This part joins a robot's shoulder motor, shaft up, to the strain-wave reducer above it, and holds the reducer's oil. Measure down from the reducer's flange face. The reducer has a 107 mm flange, a 67 mm spigot reaching 15 mm down, eight M5 screws on a 96 mm circle, a 4 mm clocking pin on the same circle, midway between two screws, and a 74 × 1.5 mm O-ring in a groove in its flange face. The screws go on into the column, whose top face lies 5 mm down and has an 82 mm bore. The motor's face must lie 32 mm down; it has a 50 mm pilot 3 mm high, four M5 screws on a 70 mm circle, 45° off the pin, and a 14 mm shaft with a 14 × 24 × 5 seal. Oil is drawn off through a 6.6 mm hole in the column, 13.5 mm down and 125° anticlockwise from the pin, seen from above. Peak torque is 127 N m; we build 1,500 a year.

Everything but the holes and one slot is round about one axis, so this is a turned part in 6061-T6, drilled and slotted on the mill.

A 5 mm flange lies between column and reducer, so the same eight M5 screws clamp all three. Below it an 81.98 mm spigot centres the part in the column's bore. The reducer drops into a 67 mm well, 16 mm deep, which leaves 1 mm under it. The seal sits below the well in its own 24 mm seat, above the motor's pilot, and keeps oil off the motor.

The wall between well and spigot is 7.5 mm thick, enough for a 6 mm long M6 drain plug. Its hole reaches the well's floor, so little oil stays behind. The clocking pin passes through a radial slot 4.04 mm wide: it fixes the angle and leaves the centring to the pilots. The motor's threads are 10.5 mm deep and blind.

The part in CadQuery (millimetres):

```python
"""Shoulder adapter."""

import math
import cadquery as cq

LEAD_IN = 0.5
PLAY = 0.04
PILOT_FIT = 0.02
PITCH = {3: 0.5, 4: 0.7, 5: 0.8, 6: 1.0, 8: 1.25, 10: 1.5}
TAP_DRILL = {3: 2.5, 4: 3.3, 5: 4.2, 6: 5.0, 8: 6.8, 10: 8.5}
CLEAR = {3: 3.4, 4: 4.5, 5: 5.5, 6: 6.6, 8: 9.0}
THREAD = dict(motor=10.5)  # depths of blind threads
SLOT_TRAVEL = 1  # a pin that only clocks a piece stands in a slot, which points at the pilot or pin that centres it


def circle_of(count, d, start=0.0, x=0.0):
    """Points evenly spaced on a circle of diameter d about (x, 0)."""
    turns = [math.radians(start + 360 * k / count) for k in range(count)]
    return [(x + d / 2 * math.cos(a), d / 2 * math.sin(a)) for a in turns]


def polar(r, degrees, x=0.0):
    return circle_of(1, 2 * r, degrees, x)[0]


COLUMN_TOP_Z = 210
COLUMN_BORE = 82
BIG_MOTOR = dict(pilot=50, pilot_h=3, circle=70, m=5, holes=4)
SHOULDER_GEAR = dict(flange_d=107, pilot=67, back=15, circle=96)
GEAR_SCREWS = 8
GEAR_DOWEL_D = 4
SEAL_D = 24
SEAL_W = 5
SHAFT_HOLE_D = 18
SHOULDER_MOTOR_Z = 183
SHOULDER_GEAR_Z = 215
OIL_PLUG_M = 6
DRAIN_Z = 201.5
DRAIN_ANGLE = 35


def motor_holes(motor, start=45):
    return circle_of(motor["holes"], motor["circle"], start)


def gear_holes(gear):
    return circle_of(GEAR_SCREWS, gear["circle"], 22.5)


def flange_dowel(gear, angle=-90):
    return [polar(gear["circle"] / 2, angle)]


def drain_plane(z=0.0, turn=0.0):
    """Counts outward along the shoulder's drain, in a piece that stands at that height and is turned so far."""
    return cq.Plane((0, 0, DRAIN_Z - z), (0, 0, 1), (*polar(1, DRAIN_ANGLE - turn), 0))


def tapped(m, depth, at):
    """Blind threads, drilled three pitches deeper."""
    threads = cq.Workplane("XY").pushPoints(at).circle(m / 2).extrude(depth)
    drilled = cq.Workplane("XY").pushPoints(at).circle(TAP_DRILL[m] / 2).extrude(depth + 3 * PITCH[m])
    return threads.union(drilled)


def dowel_slot(d, depth, at, angle):
    """Close on a pin of diameter d, and free along the angle."""
    width = d + PLAY
    return cq.Workplane("XY").pushPoints(at).slot2D(SLOT_TRAVEL + width, width, angle).extrude(depth)


def motor_seat_profile():
    """The inside of an adapter, from the shaft's hole out to the motor's face at z = 0: seal seat and 50 H7 pilot."""
    c, pilot, seal = LEAD_IN, BIG_MOTOR["pilot"] / 2, SEAL_D / 2
    step = BIG_MOTOR["pilot_h"] + 0.5
    return [(SHAFT_HOLE_D / 2, step + SEAL_W), (seal, step + SEAL_W), (seal, step + c), (seal + c, step), (pilot, step), (pilot, c), (pilot + c, 0)]


def shoulder_adapter_profile():
    c, top, shoulder = LEAD_IN, SHOULDER_GEAR_Z - SHOULDER_MOTOR_Z, COLUMN_TOP_Z - SHOULDER_MOTOR_Z
    spigot, rim = (COLUMN_BORE - PILOT_FIT) / 2, SHOULDER_GEAR["flange_d"] / 2
    pilot, floor = SHOULDER_GEAR["pilot"] / 2, top - SHOULDER_GEAR["back"] - 1
    return [*motor_seat_profile(), (spigot - c, 0), (spigot, c), (spigot, shoulder), (rim, shoulder), (rim, top - c), (rim - c, top),
            (pilot + c, top), (pilot, top - c), (pilot, floor), (SHAFT_HOLE_D / 2, floor)]


height = SHOULDER_GEAR_Z - SHOULDER_MOTOR_Z
drain_start = SHOULDER_GEAR["pilot"] / 2 - 2 * PITCH[OIL_PLUG_M]

gear_screws = cq.Workplane("XY").pushPoints(gear_holes(SHOULDER_GEAR)).circle(CLEAR[5] / 2).extrude(height)
drain = (
    cq.Workplane(drain_plane(SHOULDER_MOTOR_Z, 90))
    .workplane(offset=drain_start)
    .circle(OIL_PLUG_M / 2)
    .extrude(COLUMN_BORE / 2 - drain_start)
)

result = (
    cq.Workplane("XZ")
    .polyline(shoulder_adapter_profile())
    .close()
    .revolve(360, (0, 0, 0), (0, 1, 0))
    .cut(tapped(BIG_MOTOR["m"], THREAD["motor"], motor_holes(BIG_MOTOR)))
    .cut(gear_screws)
    .cut(dowel_slot(GEAR_DOWEL_D, height, flange_dowel(SHOULDER_GEAR, 180), 0))
    .cut(drain)
)
```
